Datum: joint face z = 0 on a servo motor's axis, +z toward the shaft end; x sideways, y up. The piece holds the rear bearing, brake and encoder.

- Housing in front: 134 bore, 6 deep, sealed. M5 screws at (-69.5, 29.5) and (69.5, -29.5) hold this piece; two at the mirrored places come through from the cover.
- Bearing 62 x 16, z = 6.2 to -9.8, 510 N radial, 300 N rearward. The brake body must clamp its outer ring.
- Brake body 110 h8, rear face z = 6.2, four M6 on an 83 circle at 45°; 41 N m. It must run true to the bearing.
- Encoder spring: M3 at (±36, 0), face z = -22.
- Cover: joint at z = -32; M5 heads stay below it.
- Outlet on top: centre x = -15.5, z = -16.5, seat y = 76.5, 30 square, M3 on a 22.6 square, 12 mm lead hole.
- Sensor lead, 5 mm bush, at (-15.5, 56).
- 6,000 a year.

Brake and bearing must share one axis, and that decides the machining. The spigot, the bearing seat and the brake's seat are turned in one chucking of an A380 die casting.

Six lugs, 4 mm high and bored to 110.04 mm, centre the brake body by its outside. The bearing seat is 15.8 mm deep for a 16 mm bearing. The ring therefore stands 0.2 mm proud, and the four M6 screws pull the brake body onto it before the body can touch the casting. A 73 mm hub leaves 5.5 mm of wall round the seat.

The spigot is 0.08 mm under its bore and has a groove 2.5 mm wide for a 2 mm O-ring. The floor is 6 mm thick inside the spigot, the outer walls 4.5 mm at the cover joint, growing with the draft to 5.9 mm at the floor. Two corner notches, 6.5 mm deep, sink the 5 mm screw heads under the cover joint.

Two posts reach back to z = -22 for the encoder's spring. The outlet's seat is milled flat on top.

The model, in CadQuery:

```python
"""Bearing carrier."""

import math
import cadquery as cq

SIDE = 192
FRONT_LEN = 38
STACK_LEN = 160
REAR_LEN = 74
CARRIER_LEN = 32
X_STACK = -FRONT_LEN
X_REAR = X_STACK - STACK_LEN
X_CARRIER = X_REAR - REAR_LEN
STOCK = 0.5  # on the machined faces of the pressure die castings
CORE_DRAFT = 2
LEAD_IN = 0.7
DRILL_POINT = 0.3  # length of a 118 degree point, in diameters
TAP_DRILL = {2.5: 2.05, 3: 2.5, 4: 3.3, 5: 4.2, 8: 6.8, 10: 8.5, 12: 10.2}
CLEARANCE_HOLE = {2.5: 2.9, 3: 3.4, 4: 4.5, 5: 5.5, 6: 6.6, 10: 11}
REAR_BEARING = (30, 62, 16, 40)
SEAT_PLAY = 0.02
BEARING_PROUD = 0.2  # the rear one stands out of its seat, so that the brake body clamps it
OPENING = 134  # lets the rotor through
CARRIER_SIDE, CARRIER_FLAT, CARRIER_WAIST, CARRIER_DRAFT, CARRIER_WALL = 155, 36, 52.5, 0.9, 4.5
RIM_INSET = 0.5  # what the draft takes off at the seam
CORNER_SCREW = (69.5, 29.5)
NOTCH_DEPTH, NOTCH_ROOM = 6.5, 5.5
CARRIER_SPIGOT, SPIGOT_PLAY, CARRIER_FLOOR, CARRIER_WELL_R = 6, 0.08, 4.5, 61.5
GLAND_W, GLAND_DEPTH = 2.5, 1.55  # for a cord of 2
REAR_HUB_D, REAR_HUB_END, SHOULDER_D, FLEXURE_BOSS = 73, 15, 53, 22
SENSOR_HOLE_AT, SENSOR_HOLE = (-15.5, 56), 5
M3_THREAD, M3_DRILLED = 7, 8.5
BRAKE_D = 110
BRAKE_CIRCLE = 83
BRAKE_LUGS, BRAKE_LUG_T, BRAKE_LUG_W, BRAKE_LUG_H, BRAKE_PLAY = 6, 4, 10, 4, 0.04  # on the carrier: they centre the brake body by its outside, h8
BRAKE_LUG_TOP = CARRIER_SPIGOT + BRAKE_LUG_H
REAR_SEAT = REAR_BEARING[2] - BEARING_PROUD
FLEXURE_OUTER = 36
MODULE_X, MODULE_Y, MODULE_SEAT, MODULE_PAD, MODULE_HOLE = -288.5, -15.5, 76.5, 70, 12
PEDESTAL = 30
MODULE_SCREWS = 22.6


def turned(point, angle):
    c, s = math.cos(math.radians(angle)), math.sin(math.radians(angle))
    return (point[0] * c - point[1] * s, point[0] * s + point[1] * c)


def around(point, count, first=0):
    return [turned(point, first + 360 * k / count) for k in range(count)]


def square(pitch, centre=(0, 0)):
    return [(centre[0] + a * pitch / 2, centre[1] + b * pitch / 2) for a, b in ((1, 1), (-1, 1), (-1, -1), (1, -1))]


COVER_SCREWS = around(CORNER_SCREW, 2)
CARRIER_SCREWS = [(-x, y) for x, y in COVER_SCREWS]
BRAKE_SCREWS = around((BRAKE_CIRCLE / 2, 0), 4, 45)
FLEXURE_SCREWS = around((FLEXURE_OUTER, 0), 2)


def profile(points):
    """A face through corners (x, y) or (x, y, radius)."""
    sketch = cq.Sketch().polygon([p[:2] for p in points + points[:1]])
    for x, y, *radius in points:
        if radius and radius[0]:
            sketch.reset().vertices(cq.selectors.NearestToPointSelector((x, y, 0))).fillet(radius[0])
    return sketch.reset()


def offset(sketch, amount):
    """The outline of a sketch, moved outward (or inward, if negative)."""
    face = list(sketch)[0]
    return cq.Sketch().face(face.outerWire().offset2D(amount, "arc")[0])


def softened(sketch, radius):
    """The same outline, with its sharp outer corners rounded."""
    return offset(offset(sketch, -radius), radius)


def prism(sketch, z0, z1, angle=0, edge=0):
    """The sketch at z0, drawn to z1; it narrows by the draft angle, and its far end has an edge radius."""
    body = cq.Workplane("XY", origin=(0, 0, z0)).placeSketch(sketch).extrude(z1 - z0, taper=angle)
    if edge:
        body = body.faces(">Z" if z1 > z0 else "<Z").edges().fillet(edge)
    return body


def ring(points):
    """A round body about Z, from the corners (r, z) or (r, z, radius) of its section."""
    return cq.Workplane("XZ").placeSketch(profile(points)).revolve(360, (0, 0, 0), (0, 1, 0))


def pin(radius, z0, z1, angle=0):
    """A cylinder or cone from z0 to z1, which narrows by the draft angle."""
    return ring([(0, z0), (radius, z0), (radius - abs(z1 - z0) * math.tan(math.radians(angle)), z1), (0, z1)])


def tapped(size, z, way, thread, drilled):
    """A blind tapped hole from the face at z, with its drill point."""
    core = TAP_DRILL[size]
    steps = [(0, 0), (size / 2, 0), (size / 2, thread), (core / 2, thread), (core / 2, drilled), (0, drilled + DRILL_POINT * core)]
    return ring([(r, z + way * depth) for r, depth in steps])


def bore(d, z, way, depth, lead=LEAD_IN):
    """A flat-bottomed bore from the face at z, with a lead-in."""
    return ring([(r, z + way * h) for r, h in ((0, -1), (d / 2 + lead + 1, -1), (d / 2, lead), (d / 2, depth), (0, depth))])


def box(x, y, z):
    return cq.Workplane("XY").box(x[1] - x[0], y[1] - y[0], z[1] - z[0], centered=False).translate((x[0], y[0], z[0]))


def placed(body, places):
    """Copies of a body at the points of a workplane."""
    return places.eachpoint(lambda loc: body.val().moved(loc), True)


def at_points(body, points):
    return placed(body, cq.Workplane("XY").pushPoints(points))


def oblong(x, y, radius=0):
    return profile([(x[0], y[0], radius), (x[1], y[0], radius), (x[1], y[1], radius), (x[0], y[1], radius)])


def carrier_outline(inset=0):
    half = CARRIER_SIDE / 2
    quarter = [(half, CARRIER_FLAT, 8), (CARRIER_WAIST, CARRIER_WAIST, 12), (CARRIER_FLAT, half, 8)]
    whole = profile([(*turned(p, 90 * k), p[2]) for k in range(4) for p in quarter])
    return offset(whole, -inset) if inset else whole


def corner_cut(at, room, radius):
    """What a pocket takes of a corner, round the screw that stands there."""
    sx, sy = math.copysign(1, at[0]), math.copysign(1, at[1])
    return oblong(sorted((at[0] - sx * room, at[0] + sx * 30)), sorted((at[1] - sy * room, at[1] + sy * 30)), radius)


def rim_opening(*pads):
    """The opening in the joint face between carrier and cover."""
    sketch = carrier_outline(RIM_INSET + CARRIER_WALL)
    sketch.push(COVER_SCREWS).circle(NOTCH_ROOM + 2, mode="s").reset()
    for at in CARRIER_SCREWS:
        sketch.face(corner_cut(at, NOTCH_ROOM + CARRIER_WALL, NOTCH_ROOM + 2), mode="s")
    for pad in pads:
        sketch.face(pad, mode="s")
    return softened(sketch.clean(), 3)


def top_face(x, z, height):
    """A workplane on the flat top of a casting; its Z points up out of the metal."""
    return cq.Workplane(cq.Plane(origin=(x, height, z), xDir=(0, 0, 1), normal=(0, 1, 0)))


def carrier_casting():
    back, face, spigot, hub, floor = -CARRIER_LEN - STOCK, CARRIER_SPIGOT + STOCK, OPENING / 2 + 0.4, REAR_HUB_D / 2, -CARRIER_FLOOR
    seat, shoulder, seat_floor = REAR_BEARING[1] / 2 - 0.3, SHOULDER_D / 2 - 0.3, CARRIER_SPIGOT - REAR_SEAT + STOCK
    pad = (MODULE_Y - PEDESTAL / 2 - 0.5, MODULE_Y + PEDESTAL / 2 + 0.5)
    room = (
        prism(rim_opening(oblong(pad, (MODULE_PAD, SIDE), 2)), back, floor, CORE_DRAFT, 1.5)
        .union(ring([(0, floor - 1), (CARRIER_WELL_R, floor - 1), (CARRIER_WELL_R - 0.4, 0, 0.8), (0, 0)]))
        .cut(ring([(0, 1), (hub + 3, 1), (hub + 3, 0), (hub + 0.7, 0, 1.5), (hub, -REAR_HUB_END, 1), (0, -REAR_HUB_END)]))
        .cut(placed(prism(oblong((-16, 6.8), (-6.8, 6.8), 6.5), 1, -REAR_HUB_END, 2.5),
                    cq.Workplane("XY").polarArray(BRAKE_CIRCLE / 2, 45, 360, 4)))
        .cut(at_points(pin(4.3, 1, -FLEXURE_BOSS - STOCK, CORE_DRAFT), FLEXURE_SCREWS))
        .cut(prism(oblong((pad[0] + 1, pad[1] - 1), (MODULE_SEAT - M3_DRILLED - 2, SIDE), 2), floor + 1, floor - 3.5, 5))
    )
    lug = BRAKE_D / 2 - 0.8
    part = prism(carrier_outline(), STOCK, back, CARRIER_DRAFT)
    part = part.union(ring([(0, 0), (spigot + 2, 0), (spigot + 2, STOCK), (spigot + 0.3, STOCK, 0.8), (spigot, CARRIER_SPIGOT),
                            (lug + 0.4, CARRIER_SPIGOT), (lug - 0.4, face), (0, face)]))
    # Lugs that centre the brake
    part = part.union(placed(prism(oblong((0, BRAKE_LUG_T + 1), (-BRAKE_LUG_W / 2, BRAKE_LUG_W / 2), 1.5), CARRIER_SPIGOT, BRAKE_LUG_TOP + STOCK, 3),
                             cq.Workplane("XY").polarArray(lug, 0, 360, BRAKE_LUGS)))
    part = part.cut(room)
    for at in CARRIER_SCREWS:
        part = part.cut(prism(corner_cut(at, NOTCH_ROOM, 3), back, -CARRIER_LEN + NOTCH_DEPTH, 3, 0.5))
    # Cored holes
    part = part.cut(ring([(0, face), (seat, face), (seat - 0.7, seat_floor, 0.8), (shoulder - 0.45, seat_floor), (shoulder, -REAR_HUB_END), (0, -REAR_HUB_END)]))
    part = part.cut(at_points(pin(CLEARANCE_HOLE[6] / 2 - 0.2, -REAR_HUB_END, face, 2.1), BRAKE_SCREWS))
    r = CLEARANCE_HOLE[5] / 2 - 0.2
    for screws, mouth in ((COVER_SCREWS, back), (CARRIER_SCREWS, -CARRIER_LEN + NOTCH_DEPTH)):
        part = part.cut(at_points(ring([(0, STOCK), (r, STOCK), (r - 0.7, mouth / 2), (r, mouth), (0, mouth)]), screws))
    # Cores that thin the corners under the two notches
    part = part.cut(at_points(pin(2.8, STOCK, -20, 2.2), around((-64.5, 37.5), 2)))
    part = part.cut(at_points(pin(2.3, STOCK, -15, 2.5), around((-72, 23), 2)))
    return part


spigot, gland = (OPENING - SPIGOT_PLAY) / 2, (CARRIER_SPIGOT - GLAND_W) / 2
part = carrier_casting()
# Joint face and spigot with its O-ring groove
part = part.cut(ring([(SIDE, 0), (spigot, 0), (spigot, gland), (OPENING / 2 - GLAND_DEPTH, gland), (OPENING / 2 - GLAND_DEPTH, gland + GLAND_W), (spigot, gland + GLAND_W),
                      (spigot, CARRIER_SPIGOT - 0.5), (spigot - 0.5, CARRIER_SPIGOT), (SIDE, CARRIER_SPIGOT)]))
part = part.cut(pin(SIDE, -CARRIER_LEN, -CARRIER_LEN - 2))
# Seat of the brake body
part = part.cut(pin(SIDE, BRAKE_LUG_TOP, BRAKE_LUG_TOP + 2))
part = part.cut(bore(BRAKE_D + BRAKE_PLAY, BRAKE_LUG_TOP, -1, BRAKE_LUG_H))
# Seat of the locating bearing
part = part.cut(bore(REAR_BEARING[1] + SEAT_PLAY, CARRIER_SPIGOT, -1, REAR_SEAT))
part = part.cut(pin(SHOULDER_D / 2, 0, -REAR_HUB_END - 1))
part = part.cut(at_points(pin(CLEARANCE_HOLE[6] / 2, CARRIER_SPIGOT, -REAR_HUB_END), BRAKE_SCREWS))
part = part.cut(at_points(pin(CLEARANCE_HOLE[5] / 2, 0, -CARRIER_LEN), COVER_SCREWS + CARRIER_SCREWS))
part = part.cut(at_points(pin(6, -FLEXURE_BOSS, -FLEXURE_BOSS - 1), FLEXURE_SCREWS))
part = part.cut(at_points(tapped(3, -FLEXURE_BOSS, 1, M3_THREAD, M3_DRILLED), FLEXURE_SCREWS))
part = part.cut(at_points(pin(SENSOR_HOLE / 2, CARRIER_SPIGOT, -1), [SENSOR_HOLE_AT]))
# Seat, lead hole and four M3 for the pedestal
top = top_face(MODULE_Y, MODULE_X - X_CARRIER, MODULE_SEAT)
part = part.cut(placed(box((-CARRIER_LEN, CARRIER_LEN), (-PEDESTAL, PEDESTAL / 2 + 0.5), (0, 2)), top.pushPoints([(0, 0)])))
part = part.cut(placed(pin(MODULE_HOLE / 2, 1, MODULE_PAD - MODULE_SEAT - 1.5), top.pushPoints([(0, 0)])))
for at in square(MODULE_SCREWS):
    hole = tapped(3, 0, -1, M3_THREAD, M3_DRILLED) if at[0] > 0 else pin(1.5, 1, MODULE_PAD - MODULE_SEAT - 1)
    part = part.cut(placed(hole, top.pushPoints([at])))

result = part
```
